On a 35 mm hollow shaft in a robot's gear case, a wheel takes the drive from a 31-tooth pinion of module 2 at 116 mm centre distance. The datum is a spacer ring's face in front of the wheel. The pinion's teeth lie 1 to 19 mm behind it, and a circlip holds the wheel 27 mm behind it. The key is 10 × 8 × 25. During assembly a neighbouring pinion of 56 mm diameter slides past, also 116 mm from the shaft's axis. Behind the wheel, 60 mm from that axis, stands the head of an M8 screw, 13 mm across, whose top is 23 mm behind the datum. Peak torque is 61 N·m, at about 1,330 rpm in grease, and 3,000 wheels are needed each year.

Module 2 at 116 mm leaves 85 teeth. The tip radius is then 87 mm, and the neighbouring pinion passes at 88, so there is no room for a larger wheel.

The rim is 18 mm wide and overlaps the pinion by 17. Its back, 20 mm behind the datum, clears the screw head by 3. It carries 61 / 0.085 = 720 N, which is light. Speed is the harder demand: 139 rad/s × 0.085 m is 12 m/s. So the teeth are hobbed in 16MnCr5, case-hardened and ground.

Hubs of 52 mm extend the bore to the full 27 mm between ring and circlip. That supports the whole key and keeps the wheel square on its thin shaft. Above the keyway 5.2 mm of hub remains. Turning the web down to 8 mm between diameters of 60 and 150 would save about 1.2 kg of the wheel's 3.2. I still leave it solid: that saves turning time on every wheel, and a plain disc moves less in hardening.

The model, in CadQuery:

```python
"""J5 gear, the wheel on the hollow shaft. z runs forward along the shaft: the spacer ring's face, the datum, is at z = 192, and the circlip's at z = 165."""

import math
import cadquery as cq

WRIST_MODULE, WRIST_TEETH = 2, 85
KEY_10 = (10, 8, 25, 5)  # width, height, length, depth in the shaft
J5_GEAR_X = (165, 192)
PRESSURE, BACKLASH = 20, 0.12

rim = (172, 190)  # from, to
bore, hub = 35, 52
lead = 0.5  # lead-in at each end

pitch = WRIST_MODULE * WRIST_TEETH / 2
root, past = pitch - 1.25 * WRIST_MODULE, pitch + 1.1 * WRIST_MODULE
foot = max(root + 0.3, pitch * math.cos(math.radians(PRESSURE)))


def half_tooth(radius):
    """Half the angle of an involute tooth at that radius, in radians."""
    alpha = math.radians(PRESSURE)
    here = math.acos(min(pitch * math.cos(alpha) / radius, 1))
    return (math.pi * WRIST_MODULE / 2 - BACKLASH / 2) / (2 * pitch) + math.tan(alpha) - alpha - math.tan(here) + here


def flank(tooth, side, radius):
    angle = 2 * math.pi * tooth / WRIST_TEETH + side * half_tooth(radius)
    return (radius * math.cos(angle), radius * math.sin(angle))


def keyway_top(bore, key):
    return bore / 2 + key[1] - key[3] + 0.3


z0, z1 = J5_GEAR_X

# blank: the rim on its hub, bored through
disc = cq.Workplane("XY").workplane(offset=rim[0]).circle(WRIST_MODULE * (WRIST_TEETH + 2) / 2).extrude(rim[1] - rim[0])
blank = (
    cq.Workplane("XY", origin=(0, 0, z0))
    .circle(hub / 2)
    .extrude(z1 - z0)
    .union(disc)
    .faces(">Z")
    .workplane()
    .hole(bore)
    .faces("<Z or >Z")
    .edges()
    .chamfer(lead)
)

# tooth spaces
gap = (
    cq.Workplane("XY")
    .workplane(offset=rim[0])
    .moveTo(*flank(0, 1, root))
    .lineTo(*flank(0, 1, foot))
    .threePointArc(flank(0, 1, pitch), flank(0, 1, past))
    .lineTo(*flank(1, -1, past))
    .threePointArc(flank(1, -1, pitch), flank(1, -1, foot))
    .lineTo(*flank(1, -1, root))
    .close()
    .extrude(rim[1] - rim[0])
    .val()
)
spaces = cq.Workplane("XY").polarArray(0, 0, 360, WRIST_TEETH).eachpoint(lambda loc: gap.moved(loc), True)

# keyway in the hub
keyway = (
    cq.Workplane("XY")
    .box(keyway_top(bore, KEY_10), KEY_10[0], z1 - z0, centered=(False, True, False))
    .translate((0, 0, z0))
)

result = blank.cut(spaces).cut(keyway)
```
